The rod holds the piston of a small hinge damper still while the oil-filled cylinder slides along it.

- The piston is acetal, 5.3 mm in diameter and 1.5 mm thick, moulded over one end of the rod. Its front face is 12.8 mm from the steel wall that the rod's other end pushes against.
- At least 0.7 mm of acetal must remain in front of the rod.
- A rubber seal with a 1.3 mm free hole is threaded on from the wall end and then slides on the rod. A seat and a cap with 1.7 mm holes follow.
- Peak oil pressure on the piston is 80 bar, when the door is slammed.
- Silicone oil inside, kitchen steam outside; 50,000 strokes of about 4 mm.
- Quantity: 2,000,000 a year.

Oil pressure sets the load: 8 MPa on a 5.3 mm piston is 176 N, all in compression. Steam reaches the outer end and a seal runs on the shank, so I choose stainless 304, cold headed and then ground where the seal slides.

The shank is 1.5 mm, which leaves 0.1 mm a side in the cap. The length is 12.0 mm, so 0.8 mm of acetal stays in front. A head 2.2 mm wide and 0.45 mm thick anchors the piston both ways.

The last 0.75 mm tapers to 1.1 mm, at 15 degrees a side. The seal's 1.3 mm hole can start on it without being cut. This end is also the weakest section: 176 N on 0.95 mm² gives 185 MPa, below the 205 MPa or so at which even annealed 304 yields.

The model, in OpenSCAD:

```openscad
// Rod.

$fn = 96;

CUP_T = 0.8;
CUP_R = 17.4;
WELL_R = CUP_R - CUP_T;
LEAD_IN = 15;
// the piston is moulded over the rod's head, with most of its thickness ahead of it
ROD_D = 1.5;
ROD_SEAT = 0.7;
ROD_HEAD_D = 2.2;
ROD_HEAD_H = 0.45;
ROD_LEAD = 0.2;
ROD_HEAD_ROUND = 0.15;
PISTON_Y = 3.8;
PISTON_H = 1.5;

ROD_Y = PISTON_Y + PISTON_H - ROD_SEAT;
ROD_L = WELL_R - ROD_Y;  // its end bears on the cup's rear wall

function arc(x, y, r, from, to, steps = $fn / 4) =
    [for (i = [0:steps]) let (a = from + (to - from) * i / steps) [x + r * cos(a), y + r * sin(a)]];

module rod_section(d = ROD_D) {
    r = d / 2;
    head = ROD_HEAD_D / 2;
    f = ROD_HEAD_ROUND;

    polygon(concat(
        [[0, 0]],
        // round both rims of the head
        arc(head - f, f, f, -90, 0),
        arc(head - f, ROD_HEAD_H - f, f, 0, 90),
        [
            [r, ROD_HEAD_H],
            [r, ROD_L - ROD_LEAD / tan(LEAD_IN)],
            [r - ROD_LEAD, ROD_L],
            [0, ROD_L]
        ]
    ));
}

rotate_extrude() rod_section();
```
